Where cables leave a robot's elbow joint they climb in a slot, 21 mm wide, through a 12 mm side plate, with the joint's flat metal flange as the slot's floor, and this piece must grip them there so that the joint's twisting does not reach their connectors. Two cables of 3.5 mm lie side by side at 3.6 mm pitch on the slot's middle, with two of 2.5 mm in a second layer, about 6.1 mm high in all; their soft sleeves may be pressed together by a fifth, and a 2.5 mm earth wire beside them, centred 6.1 mm from the middle, must stay free. A motor's plugs pass 6 mm above the plate's outer face near the slot, and 60 pieces are needed a year.

The cables lie at the bottom of a 12 mm deep slot, so a flat strap would never touch them. I use a bar across the slot with a tongue that reaches 7.1 mm down. It leaves 4.9 mm over the flange, which presses the 6.1 mm stack by a fifth.

Pressed layers spread sideways. Two cheeks, 1.2 mm thick and 7.2 mm apart, keep the four cables together and stop 0.5 mm short of the flange, so the bar still seats on the plate. The earth wire passes outside one cheek, loose under the 4.9 mm gap.

The tongue is 20 mm wide in the 21 mm slot, and its pressing edges are rounded to 2 mm for the sleeves. The bar is 3 mm thick, under the plugs' 6 mm. It is held by two M3 screws 48 mm apart.

Thin cheeks on a stepped tongue are simple to sinter in nylon.

CAD program (FreeCAD, mm):

```python
"""Forearm root cable clamp."""

import FreeCAD as App
import Part
from FreeCAD import Vector

CLEARANCE = {3: 3.4, 4: 4.5, 5: 5.5, 6: 6.6, 8: 9}
POWER_D = 3.5
ENCODER_D = 2.5
LANE, POWER_LAYER, ENCODER_LAYER = 3.6, 1.3, -1.8
RIBBON_SQUEEZE = 0.2
RIBBON_H = POWER_D / 2 + POWER_LAYER - ENCODER_LAYER + ENCODER_D / 2
CHEEK_T, CHEEK_GAP = 1.2, 0.5
CLAMP_W = 8
CLAMP_T = 3
CLAMP_SCREW_Y = 24


def slot_bar(centres, width, height):
    """A round-ended bar along y, standing on z = 0."""
    r, y = width / 2, centres / 2
    outline = Part.Wire([
        Part.LineSegment(Vector(r, -y, 0), Vector(r, y, 0)).toShape(),
        Part.Arc(Vector(r, y, 0), Vector(0, y + r, 0), Vector(-r, y, 0)).toShape(),
        Part.LineSegment(Vector(-r, y, 0), Vector(-r, -y, 0)).toShape(),
        Part.Arc(Vector(-r, -y, 0), Vector(0, -y - r, 0), Vector(r, -y, 0)).toShape(),
    ])
    return Part.Face(outline).extrude(Vector(0, 0, height))


def hanging_box(length, width, height, y=0):
    """A box centred on (0, y), with its top at z = 0."""
    return Part.makeBox(length, width, height, Vector(-length / 2, y - width / 2, -height))


def arm_clamp(roll_number, guard_d, side_t):
    """A bar across the side plate's slot; its tongue presses the cables onto the pitch joint's flange, and two cheeks keep them from spreading."""
    ribbon_w = (7 - roll_number) * LANE
    bar = slot_bar(2 * CLAMP_SCREW_Y, CLAMP_W, CLAMP_T)

    tongue_h = side_t - RIBBON_H * (1 - RIBBON_SQUEEZE)
    tongue = hanging_box(CLAMP_W - 2, guard_d, tongue_h)
    long_bottom_edges = [e for e in tongue.Edges
                         if abs(e.CenterOfMass.z + tongue_h) < 1e-4 and abs(e.CenterOfMass.y) < 1e-4]
    tongue = tongue.makeFillet(2, long_bottom_edges)

    cheek_y = (ribbon_w + CHEEK_T) / 2
    cheeks = [hanging_box(CLAMP_W - 2, CHEEK_T, side_t - CHEEK_GAP, y) for y in (-cheek_y, cheek_y)]
    part = bar.fuse(tongue).removeSplitter().multiFuse(cheeks).removeSplitter()

    for y in (-CLAMP_SCREW_Y, CLAMP_SCREW_Y):
        part = part.cut(Part.makeCylinder(CLEARANCE[3] / 2, CLAMP_T + 2, Vector(0, y, -1)))
    return part


result = arm_clamp(roll_number=5, guard_d=20, side_t=12)
Part.show(result)
```
